The top of a mixer granulator's hood has to let the bowl's neck through, 1012 mm across, as the hood is lowered over the machine; a ring 1038 mm across then covers the gap. From the bowl's axis, x toward the motor and y to the rear, it spans x -685 to 1605, meets the front sheet level at y -545, and meets the rear wall, whose outside is at y 790, 40 mm below the top; the lid's hinge stands at y 620, and its four M12 bolts on 280 x 90 mm and a 40 mm pivot bush in their middle go down into the frame right below. The hood, an estimated 420 kg, hangs from M16 eye bolts in threaded pads under the top at x -652 and 1572, y ±450; the top is washed, and 12 are needed a year.

This sheet comes down over parts that are already fixed, so its holes need play. The neck's hole is 1018 mm, which leaves 3 mm all round, and the cover ring still laps the sheet by 10 mm. The hinge's bolts get 15.5 mm holes and its bush 42 mm.

The frame lies right under the hinge, so the lid's weight presses the sheet onto it and does not bend the sheet. Lifting loads go into the pads: 420 x 9.81 / 4 = 1.03 kN at each eye bolt, through a 17.5 mm hole.

The rear edge is bent down 40 mm. That moves the weld from the corner onto the flat rear face, where it can be dressed, and leaves a rounded edge that wipes clean.

The material is 3 mm brushed 304, laser-cut and bent once; it stands the washing without paint.

The model, in OpenSCAD:

```openscad
// Deck.

$fn = 96;

// clearance holes
CLEAR_12 = 13.5;
CLEAR_16 = 17.5;
SKIN = 3;
SKIN_BEND = 5;
X_NOSE = -685;
X_FAR = 1605;
HALF = 790;
Z_DECK = 2015;
// dressed butt welds of the deck
Y_SEAM = -545;
Z_SEAM = 1975;
HOIST_PAD = 60;
HOIST_Y = 450;
WALL_T = 6;
MOUTH_R = 500;
HINGE_Y = 620;
HINGE_BOLTS = [280, 90];
SWIVEL_D = 40;
eps = 0.1;

function corners(w, h) = [for (x = [-1, 1], y = [-1, 1]) [x * w / 2, y * h / 2]];

function arc(c, r, from, to, steps = 24) =
    [for (i = [0 : steps]) let (a = from + (to - from) * i / steps) c + r * [cos(a), sin(a)]];

// The section of bent sheet: the outer face runs along the deck and down the side, r is the inside radius.
module folded(t, r) {
    bend = [HALF - r - t, -r - t];
    drop = Z_SEAM - Z_DECK;
    polygon(concat(
        [[Y_SEAM, 0]],
        arc(bend, r + t, 90, 0),
        [[HALF, drop], [HALF - t, drop]],
        arc(bend, r, 0, 90),
        [[Y_SEAM, -t]]
    ));
}

// Holes that run down into the piece from z = 0
module drill(places, d, depth) {
    for (p = places)
        translate([p[0], p[1], -depth - eps])
            cylinder(d = d, h = depth + 2 * eps);
}

HINGE_HOLES = [for (p = corners(HINGE_BOLTS[0], HINGE_BOLTS[1])) p + [0, HINGE_Y]];
HOIST_HOLES = [for (x = [X_NOSE + SKIN + HOIST_PAD / 2, X_FAR - SKIN - HOIST_PAD / 2], s = [-1, 1]) [x, s * HOIST_Y]];

module deck() {
    difference() {
        translate([X_NOSE, 0, 0])
            rotate([90, 0, 90])
                linear_extrude(X_FAR - X_NOSE)
                    folded(SKIN, SKIN_BEND);
        drill([[0, 0]], 2 * (MOUTH_R + WALL_T + 3), SKIN, $fn = 360);
        drill(HINGE_HOLES, CLEAR_12 + 2, SKIN);
        drill([[0, HINGE_Y]], SWIVEL_D + 2, SKIN);
        drill(HOIST_HOLES, CLEAR_16, SKIN);
    }
}

deck();
```
